- Covers a control board in a small case on a spraying drone and helps keep moisture from its chips.
- Datum: the middle of the case's back, z = 0 at its outer face.
- Case: 90 × 72 mm outside, rim at z = 12. Board: top face at z = 7.6.
- Four 2.9 × 16 mm thread-forming screws come from behind, through case and board, at (±37, ±28), with their heads at z = 0 on one case and at z = −2 on the other.
- A foam frame, 82 × 39 mm outside, 3 mm wide and 2 mm thick, lies on the board round the chips. It needs about 30% squeeze.
- Plugs enter from the front in two rows at y = ±25, each needing 64 × 11 mm of clear room.
- Pressure sensors inside the foam frame need outside air, through a 10 mm stick-on membrane.
- 20,000 a year, 0 to 40 °C.

The lid has to press in one place, clamp in four and stay open for the plugs. One PC-ABS moulding does all three and keeps its shape well enough to seal.

The plate is 2 mm thick and closes the case at its rim. A ring-shaped rib, 1.4 mm wide at its edge, reaches down to z = 9. That is 1.4 mm above the board, so it squeezes the 2 mm foam by 30%. The two 64 × 11 mm windows lie just outside this ring, so open plug rows don't lead to the chips. The sockets themselves stay exposed.

Four posts, 7 mm across, stand on the board and take the screws. They rise 2 mm above the plate, to z = 16, so the thread has material right to the tip of a 16 mm screw. One set of screws holds case, board and lid.

A 3 mm hole in the middle, under the membrane, lets the pressure sensors breathe.

The model, in build123d:

```python
"""Module lid."""

import math
from build123d import *

DRAFT = 1.5
BORE_DRAFT = 0.6
COVER_WALL = 2
PILOT = 2.4
BOARD_T = 1.6
MODULE_W = 90
MODULE_H = 72
MODULE_DEEP = 12
MODULE_SCREWS = [(x, y) for x in (-37, 37) for y in (-28, 28)]
MODULE_BOARD_Z = 6
SOCKET_ROW = 25
ADD = Mode.ADD
CUT = Mode.SUBTRACT


def tan(degrees):
    return math.tan(math.radians(degrees))


def rect(x0, x1, y0, y1):
    return [(x0, y0), (x1, y0), (x1, y1), (x0, y1)]


def outline(corners, r=0, inset=0, z=0, on=Plane.XY, sides=None):
    """A sketch: a polygon with corners of radius r, set in by inset all round and by sides[k] more after corner k."""
    count, points = len(corners), [Vector(*c[:2]) for c in corners]
    hand = math.copysign(1, sum(points[k - 1].cross(points[k]).Z for k in range(count)))
    ways = [(points[(k + 1) % count] - points[k]).normalized() for k in range(count)]
    starts = [p + Vector(-w.Y, w.X) * hand * (inset + (sides[k] if sides else 0)) for k, (p, w) in enumerate(zip(points, ways))]
    arcs = []
    for k in range(count):
        a, b = ways[k - 1], ways[k]
        corner = starts[k - 1] + a * ((starts[k] - starts[k - 1]).cross(b).Z / a.cross(b).Z)
        radius = corners[k][2] if len(corners[k]) > 2 else r
        radius = radius and max(radius - inset * math.copysign(1, a.cross(b).Z * hand), 0.5)
        half = math.radians(a.get_angle(b)) / 2
        arcs.append((corner - a * radius * math.tan(half), corner + (b - a).normalized() * radius * (1 / math.cos(half) - 1), corner + b * radius * math.tan(half)))
    edges = []
    for k, arc in enumerate(arcs):
        edges += [Edge.make_three_point_arc(*arc)] if (arc[2] - arc[0]).length > 0 else []
        edges.append(Edge.make_line(arc[2], arcs[(k + 1) % count][0]))
    return on.offset(z).location * Face(Wire(edges))


def prism(corners, r, z0, z1, inset=0, draft=DRAFT, on=Plane.XY, mode=ADD):
    """An extrusion from z0 to z1 that narrows by its draft."""
    if not draft:
        return extrude(outline(corners, r, inset, z0, on), z1 - z0, dir=on.z_dir, mode=mode)
    return loft([outline(corners, r, inset, z0, on), outline(corners, r, inset + abs(z1 - z0) * tan(draft), z1, on)], ruled=True, mode=mode)


def block(x0, x1, y0, y1, z0, z1, r=0, on=Plane.XY, mode=ADD):
    return prism(rect(x0, x1, y0, y1), r, z0, z1, draft=0, on=on, mode=mode)


def turned(profile, spots=((0, 0),), on=Plane.XY, mode=ADD):
    """A profile of (diameter, z) revolved about the plane's normal at each spot."""
    section = Face(Wire.make_polygon([(d / 2, 0, z) for d, z in profile]))
    solid = Solid.revolve(section, 360, Axis.Z)
    return BasePartObject(Part([on.location * Pos(*spot) * solid for spot in spots]), mode=mode)


def pegs(spots, d, z0, z1, draft=DRAFT, on=Plane.XY, mode=ADD):
    """Round bosses or cored holes, d across at z0 and narrowing toward z1."""
    return turned([(0, z0), (d, z0), (d - 2 * abs(z1 - z0) * tan(draft), z1), (0, z1)], spots, on, mode)


def holes(spots, d, z0, z1, on=Plane.XY):
    return pegs(spots, d, z0, z1, 0, on, CUT)


def pilots(spots, mouth, floor, d=PILOT):
    return pegs(spots, d + 0.1, mouth, floor, BORE_DRAFT, mode=CUT)


def centred(width, height):
    return rect(-width / 2, width / 2, -height / 2, height / 2)


MODULE_SEAL = (82, 39)
MODULE_SEAL_T = 2

top, rib = MODULE_DEEP + COVER_WALL, MODULE_BOARD_Z + BOARD_T + 0.7 * MODULE_SEAL_T
with BuildPart() as lid:
    prism(centred(*MODULE_SEAL), 5, MODULE_DEEP, rib, 0.7)
    prism(centred(*MODULE_SEAL), 5, rib, MODULE_DEEP, 2.2, mode=CUT)
    prism(centred(MODULE_W, MODULE_H), 5, MODULE_DEEP, top)
    pegs(MODULE_SCREWS, 7, MODULE_DEEP, MODULE_BOARD_Z + BOARD_T)
    pegs(MODULE_SCREWS, 7, top, top + 2)
    pilots(MODULE_SCREWS, MODULE_BOARD_Z + BOARD_T, top + 2)
    for y in (-SOCKET_ROW, SOCKET_ROW):
        block(-32, 32, y - 5.5, y + 5.5, MODULE_DEEP, top, 1.5, mode=CUT)
    holes([(0, 0)], 3, MODULE_DEEP, top)  # lets the barometers breathe

result = lid.part
```
